Design a servo's output shaft with its gear. Heights run from the lower face of the lower ball bearing (10 mm outside, 2.5 high), whose inner ring is fixed. The upper one, 6 mm bore, sits from 9.6 to 12.1 in the cover.

A pinion of 12 teeth, module 0.5, 20°, shift +0.35, drives it 2.67:1 at 11 mm centres, with teeth from 1.9 to 6.4. A 14.5 mm wheel turns above it from 6.4 to 8.4. The case walls are 8.6 mm from the axis. The horn needs a 25-tooth spline of nominal 6 mm, ending at 16.5, and an M3 screw. A sensor's springy tongue, 1.58 thick and 3 wide, rises to 4.6 on the axis and must turn without play. Cover stops, starting at 6.25 high and 5.25 mm out, with their faces 1.1 mm from the axis on the pinion's side, must catch the shaft at 90° each way. Stall is 1.77 N m, with 88 N on the horn. Yearly: 30,000.

Spline, gear and stop have to turn as one, so they are one piece. Metal injection moulding in 16MnCr5 forms the spline and the off-centre lug, which turning can't. The 32 teeth are then hobbed, 4 mm wide, and case-hardened for their 221 N (1.77 N m / 8 mm).

The lug is 2.2 mm wide and reaches 7.1 mm out. Its corners stay just inside the 7.2 mm root circle, so the hob passes.

The lower bearing sits inside the gear. Its seat is ground to 10.005 mm and the upper journal to 5.995 mm, so both push on by hand. An 8.8 mm relief keeps the gear off the fixed inner ring. The 7 mm collar clears the neighbouring wheel and stops 0.2 mm below the upper bearing.

The sensor's slot is 1.5 mm wide, 0.08 mm less than the tongue, which therefore presses on both sides. The top is tapped M3 for 6.5 mm.

The part in FreeCAD (millimetres):

```python
"""Output gear. Gear, shaft, spline and stop lug in one; z = 0 is the face of its hub, level with the lower face of the lower bearing.
SPLINE_TOP, COLLAR_TOP, OUTPUT_TOP and LOWER_BEARING_Z count from the servo's underside, 25.6 lower."""

import math
import FreeCAD as App
import Part
from FreeCAD import Vector

DRAFT = 0.6  # the collar's side leans so that it leaves the mould
LEAD_IN = 0.3
SHIFT = 0.35
PRESSURE_ANGLE = 20
THINNING = 0.01
OUTPUT_WHEEL = (0.5, 32, -SHIFT, THINNING)
OUTPUT_W = 4
SLIP = 0.005
SPLINE_TEETH, SPLINE_D, SPLINE_ROOT_D, SPLINE_LAND, SPLINE_TOP, SPLINE_BREAK = 25, 5.9, 5.2, 0.12, 42.1, 0.35  # 25T servo spline, nominal 6
SPLINE_L, HORN_THREAD, HORN_PITCH, HORN_THREAD_L = 4, 3, 0.5, 6.5  # M3
BEARING_BORE = 6
BEARING_D = 10
BEARING_W = 2.5
OUTER_RING_BORE = 8.8
LOWER_BEARING_Z = 25.6
COLLAR_TOP = 35
RING_RELIEF = 0.3
JOURNAL_D, HUB_SEAT_D = BEARING_BORE - SLIP, BEARING_D + SLIP  # ground: the gear pushes into and over the bearings by hand
HUB_D, HUB_L, COLLAR_D = 12, 1.75, 7
LUG_W, LUG_H, LUG_R = 2.2, 3, 7.1
SLOT_W, SLOT_L, SLOT_DEPTH = 1.5, 4.2, 2.1  # takes the potentiometer's tongue
OUTPUT_TOP = LOWER_BEARING_Z + HUB_L + OUTPUT_W
LEAN = math.tan(math.radians(DRAFT))


def polar(r, angle, z):
    return Vector(r * math.cos(angle), r * math.sin(angle), z)


def pitch_radius(gear):
    return gear[0] * gear[1] / 2


def tip_radius(gear):
    return pitch_radius(gear) + gear[0] * (1 + gear[2])


def root_radius(gear):
    return tip_radius(gear) - 2.25 * gear[0]


def half_tooth(gear, r):
    """Half the angle that an involute tooth takes at radius r."""
    module, count, shift, thinning = gear
    angle = math.radians(PRESSURE_ANGLE)
    at = math.acos(min(pitch_radius(gear) * math.cos(angle) / r, 1))
    return (math.pi / 2 + 2 * shift * math.tan(angle) - thinning / module) / count + math.tan(angle) - angle - math.tan(at) + at


def teeth(gear, z):
    """The outline of a spur gear at height z, with a tooth on +x."""
    root, tip, step = root_radius(gear), tip_radius(gear), 2 * math.pi / gear[1]
    start = max(root, pitch_radius(gear) * math.cos(math.radians(PRESSURE_ANGLE)))
    middle = (start + tip) / 2
    flank = lambda k, side, r: polar(r, k * step + side * half_tooth(gear, r), z)
    edges = []
    for k in range(gear[1]):
        if start > root:
            edges.append(Part.LineSegment(flank(k, -1, root), flank(k, -1, start)).toShape())
        edges.append(Part.Arc(flank(k, -1, start), flank(k, -1, middle), flank(k, -1, tip)).toShape())
        edges.append(Part.Arc(flank(k, -1, tip), polar(tip, k * step, z), flank(k, 1, tip)).toShape())
        edges.append(Part.Arc(flank(k, 1, tip), flank(k, 1, middle), flank(k, 1, start)).toShape())
        if start > root:
            edges.append(Part.LineSegment(flank(k, 1, start), flank(k, 1, root)).toShape())
        edges.append(Part.Arc(flank(k, 1, root), polar(root, (k + 0.5) * step, z), flank(k + 1, -1, root)).toShape())
    return Part.Face(Part.Wire(edges))


def spline_outline(z):
    step, land = 2 * math.pi / SPLINE_TEETH, SPLINE_LAND / SPLINE_D
    tooth = [(SPLINE_ROOT_D / 2, land - step / 2), (SPLINE_D / 2, -land), (SPLINE_D / 2, land), (SPLINE_ROOT_D / 2, step / 2 - land)]
    points = [polar(r, k * step + a, z) for k in range(SPLINE_TEETH) for r, a in tooth]
    return Part.Face(Part.makePolygon(points + points[:1]))


def slot_outline(z):
    x, r = (SLOT_L - SLOT_W) / 2, SLOT_W / 2
    return Part.Face(Part.Wire([
        Part.LineSegment(Vector(-x, -r, z), Vector(x, -r, z)).toShape(),
        Part.Arc(Vector(x, -r, z), Vector(x + r, 0, z), Vector(x, r, z)).toShape(),
        Part.LineSegment(Vector(x, r, z), Vector(-x, r, z)).toShape(),
        Part.Arc(Vector(-x, r, z), Vector(-x - r, 0, z), Vector(-x, -r, z)).toShape(),
    ]))


face, seat, top = OUTPUT_TOP - LOWER_BEARING_Z, COLLAR_TOP - LOWER_BEARING_Z, SPLINE_TOP - LOWER_BEARING_Z
journal, slot_z = JOURNAL_D / 2, BEARING_W + RING_RELIEF

spline = spline_outline(top - SPLINE_L).extrude(Vector(0, 0, SPLINE_L))
spline = spline.common(Part.makeCone(SPLINE_D / 2 - SPLINE_BREAK + SPLINE_L, SPLINE_D / 2 - SPLINE_BREAK, SPLINE_L, Vector(0, 0, top - SPLINE_L)))

# hub, collar and bearing journal
profile = [(0, 0), (HUB_D / 2, 0), (HUB_D / 2, face), (COLLAR_D / 2 + (seat - face) * LEAN, face), (COLLAR_D / 2, seat), (journal, seat),
           (journal, top - SPLINE_L - 0.3), (SPLINE_D / 2 + 0.01, top - SPLINE_L), (0, top - SPLINE_L), (0, 0)]
hub = Part.Face(Part.makePolygon([Vector(x, 0, z) for x, z in profile])).revolve(Vector(0, 0, 0), Vector(0, 0, 1), 360)
wheel = teeth(OUTPUT_WHEEL, HUB_L).extrude(Vector(0, 0, OUTPUT_W))
lug = Part.makeBox(LUG_R, LUG_W, LUG_H, Vector(-LUG_R, -LUG_W / 2, face))
gear = spline.fuse(hub).fuse(wheel).fuse(lug).removeSplitter()

# seat of the lower bearing, relieved for its inner ring, and the slot for the potentiometer
gear = gear.cut(Part.makeCylinder(HUB_SEAT_D / 2, BEARING_W))
gear = gear.cut(Part.makeCone(HUB_SEAT_D / 2 + LEAD_IN, HUB_SEAT_D / 2, LEAD_IN))
gear = gear.cut(Part.makeCylinder(OUTER_RING_BORE / 2, slot_z))
gear = gear.cut(slot_outline(slot_z).extrude(Vector(0, 0, SLOT_DEPTH)))
gear = gear.cut(Part.makeCylinder(HORN_THREAD / 2, HORN_THREAD_L, Vector(0, 0, top - HORN_THREAD_L)))
gear = gear.cut(Part.makeCylinder((HORN_THREAD - HORN_PITCH) / 2, top - slot_z - SLOT_DEPTH, Vector(0, 0, slot_z + SLOT_DEPTH)))

result = gear.removeSplitter()
Part.show(result)
```
